This block carries one driven wheel of an indoor vehicle and slides up and down with it. Heights and fore-and-aft sizes are from the wheel's axle; sizes across are from the line of the guide rods.

- Two upright 16 mm rods at 66 fore and aft, each running in two bushes 18 outside and 20 long.
- On the rods, a collar 55 above the axle and a rubber ring 57 below. They must stop the block after 10 up and 12 down.
- Gearbox: 80 mm round body on the axle, its flange seated 18 outboard, four M6 screws on a 68 square.
- Rod lock: its foot, 96 x 36, stands 45 above the axle, with M5 clearance holes at 42 fore and aft. It holds 2 kN.
- A 254 N spring presses down round each rod.
- Chassis walls at 125 fore and aft.

The wheel runs 54 outboard and may carry 2.1 kN when parked. 120 a year.

The stops settle the height. The top must be 45 above the axle and the underside 45 below, so the block is 90 high. I make it 172 long, which leaves 11 mm outside each bush seat and 17 between bush and gearbox bore, and 36 deep, like the lock's foot.

The wheel stands off the rods, so 2.1 kN at 54 mm twists the block with 113 N m. The bushes sit at the very ends of their bores, 70 between centres, and each takes about 810 N, or 2.5 MPa on 16 x 20.

Over the gearbox bore only 5 mm of metal is left. The lock's M5 threads at 42 fall just outside that bore, so they pull on full height.

At 120 a year I mill it from 6061 plate in two set-ups. A third reams the bush seats in line, because bushes that do not line up would bind on the rod.

The part in FreeCAD (millimetres):

```python
"""Slide block, drawn where it sits in the vehicle: x runs fore and aft, y outboard from the vehicle's middle with the rods at 194, z up from the floor with the axle at 100."""

import FreeCAD as App
import Part
from FreeCAD import Vector

PITCH = {3: 0.5, 4: 0.7, 5: 0.8, 6: 1, 8: 1.25, 10: 1.5}
WHEEL_D = 200
AXLE_Z = WHEEL_D / 2
BLOCK, BLOCK_Y, GEARBOX_D, GEARBOX_HOLES = (172, 36, 90), 194, 80, 68  # wheel suspension
ROD_X = 66
BUSH = (18, 20)
LOCK_SCREW_X = 42
BLOCK_TOP = AXLE_Z + BLOCK[2] / 2
DOWN = Vector(0, 0, -1)
INBOARD = Vector(0, -1, 0)


def both(size, middle=0):
    return middle - size / 2, middle + size / 2


def holes(places, d, depth, direction):
    """Holes from each place along the direction."""
    return [Part.makeCylinder(d / 2, depth, p, direction) for p in places]


def tapped(places, m, depth, direction):
    """Blind threads, drilled three pitches deeper."""
    core, deep = round(m - PITCH[m], 1), depth + 3 * PITCH[m]
    tools = []
    for p in places:
        thread = Part.makeCylinder(m / 2, depth, p, direction)
        drill = Part.makeCylinder(core / 2, deep - depth, p + direction * depth, direction)
        tip = Part.makeCone(core / 2, 0, 0.3 * core, p + direction * deep, direction)
        tools.append(thread.multiFuse([drill, tip]))
    return tools


def pair(v):
    return -v, v


BLOCK_FACE = BLOCK_Y + BLOCK[1] / 2


def gearbox_screws(y):
    return [Vector(x, y, z) for x in both(GEARBOX_HOLES) for z in both(GEARBOX_HOLES, AXLE_Z)]


def lock_screws(z):
    return [Vector(x, BLOCK_Y, z) for x in pair(LOCK_SCREW_X)]


corner = Vector(both(BLOCK[0])[0], both(BLOCK[1], BLOCK_Y)[0], both(BLOCK[2], AXLE_Z)[0])
part = Part.makeBox(*BLOCK, corner)
part = part.makeFillet(4, [e for e in part.Edges if abs(e.Length - BLOCK[1]) < 1e-6])

cuts = holes([Vector(0, BLOCK_FACE, AXLE_Z)], GEARBOX_D, BLOCK[1], INBOARD)
cuts += tapped(gearbox_screws(BLOCK_FACE), 6, 14, INBOARD)
cuts += holes([Vector(x, BLOCK_Y, BLOCK_TOP) for x in pair(ROD_X)], BUSH[0], BLOCK[2], DOWN)
cuts += tapped(lock_screws(BLOCK_TOP), 5, 10, DOWN)
for tool in cuts:
    part = part.cut(tool)

result = part.removeSplitter()
Part.show(result)
```
